- Insulates the back of a chamber at up to 220 °C from the tubes and wires behind it. It is pushed on from the rear.
- Positions are from the chamber's axis, seen from the front: right and up are positive.
- Side boards stand at ±152.5 mm, a roof board at +152.5. It rests on a floor board at −159.5.
- The floor board has a gap 176 mm wide at its middle. A steel channel crosses there, its top at −191.5.
- Depth free: 52 mm, behind the chamber's 160 mm wide leg.
- A vacuum port passes at (−103, −110). Its elbow, a hexagon 17.5 mm across flats, is screwed on from behind and turns inside the board.
- Two temperature bulbs, 5 mm thick, enter at (−140, 104) and (104, 140), into 8 mm tubes that end 3 mm inside the board.
- Heater leads leave 147 mm from the axis at the middle of each side.
- 400 a year.

The chamber's leads, pipe and bulbs all cross this board, so its outline and holes follow those paths.

The main field is 304 mm wide, 0.5 mm clear of each side board. A tongue 160 mm wide goes down into the floor board's gap and ends 2 mm above the steel channel; without it, heat would leave freely behind the leg.

The port's hole is 22 mm, because the elbow's hexagon measures 20.2 mm over its corners and must turn in it. The bulbs' holes are 12 mm and take the ends of the 8 mm tubes. Leads from roof and sides lie in notches open to the edge. Those from the floor have a 12 mm hole, as the tongue continues below them.

Ceramic fibre board 50 mm thick, at 0.08 W/m K, passes about 195 × 0.08 / 0.05 × 0.1 m² = 31 W. All cuts go straight through, so one routing set-up makes it.

The model, in FreeCAD:

```python
"""Rear slab."""

import FreeCAD as App
import Part
from FreeCAD import Vector

FOOT_H, DECK_Z = 5, 427
MID_Z = (FOOT_H + DECK_Z) / 2  # axis of chamber and door
SHEET = 1.5  # bent at a radius of one thickness
FLOOR_Z = FOOT_H + SHEET
BEAM_H = 18
BORE = 254
WALL = 5
OUTSIDE = BORE + 2 * WALL
PORT_X = -103
PORT_Z = 106
LEG_W = 160
SPREADER_T = 4
WELL_D = 8
WELL_OFF = 104
WELL_OUT = OUTSIDE / 2 + SPREADER_T + WELL_D / 2
WELLS = [(-WELL_OUT, MID_Z + WELL_OFF), (WELL_OFF, MID_Z + WELL_OUT)]
SLAB, JACKET, SLAB_R = 50, 152.5, 7  # thickness; half the room inside; inside corners
SLAB_HOLE = 12
PORT_ROOM = 22
BEAM_ROOM = 2
TONGUE_Z = FLOOR_Z + BEAM_H + BEAM_ROOM  # the rear slab's lower edge, over the channel
LEAD_NOTCH, LEAD_H = (15, 11), 15  # the leads leave at this height over the wall


def disc(d, z0, z1, at=(0, 0)):
    return Part.makeCylinder(d / 2, z1 - z0, Vector(at[0], at[1], z0))


def block(w, h, z0, z1, at=(0, 0)):
    return Part.makeBox(w, h, z1 - z0, Vector(at[0] - w / 2, at[1] - h / 2, z0))


def rounded(w, h, r, z0, z1, at=(0, 0)):
    box = block(w, h, z0, z1, at)
    # only the upright edges have their centres at half height
    upright = [e for e in box.Edges if abs(e.CenterOfMass.z - (z0 + z1) / 2) < 1e-3]
    return box.makeFillet(r, upright)


def on_wall(at):
    """A place (x, z) of the cabinet, from the chamber's axis."""
    return at[0], at[1] - MID_Z


top, bottom, tongue = JACKET - 0.5, FLOOR_Z + SLAB - MID_Z, TONGUE_Z - MID_Z
w, d = LEAD_NOTCH

slab = block(2 * top, top - bottom, -SLAB, 0, (0, (top + bottom) / 2))
slab = slab.fuse(block(LEG_W, bottom - tongue, -SLAB, 0, (0, (bottom + tongue) / 2)))
slab = slab.removeSplitter()

# inside corners between the slab and its tongue
corners = [
    e
    for e in slab.Edges
    if abs(e.CenterOfMass.z + SLAB / 2) < 1e-3
    and abs(e.CenterOfMass.y - bottom) < 1e-3
    and abs(abs(e.CenterOfMass.x) - LEG_W / 2) < 1e-3
]
slab = slab.makeFillet(SLAB_R, corners)

cuts = [rounded(w, 2 * d, SLAB_R, -SLAB, 0, (0, JACKET))]  # ways for the heaters' leads
cuts += [rounded(2 * d, w, SLAB_R, -SLAB, 0, (x, 0)) for x in (-JACKET, JACKET)]
for at in [(0, -OUTSIDE / 2 - LEAD_H), *map(on_wall, WELLS)]:
    cuts.append(disc(SLAB_HOLE, -SLAB, 0, at))
cuts.append(disc(PORT_ROOM, -SLAB, 0, on_wall((PORT_X, PORT_Z))))

result = slab.cut(cuts)
Part.show(result)
```
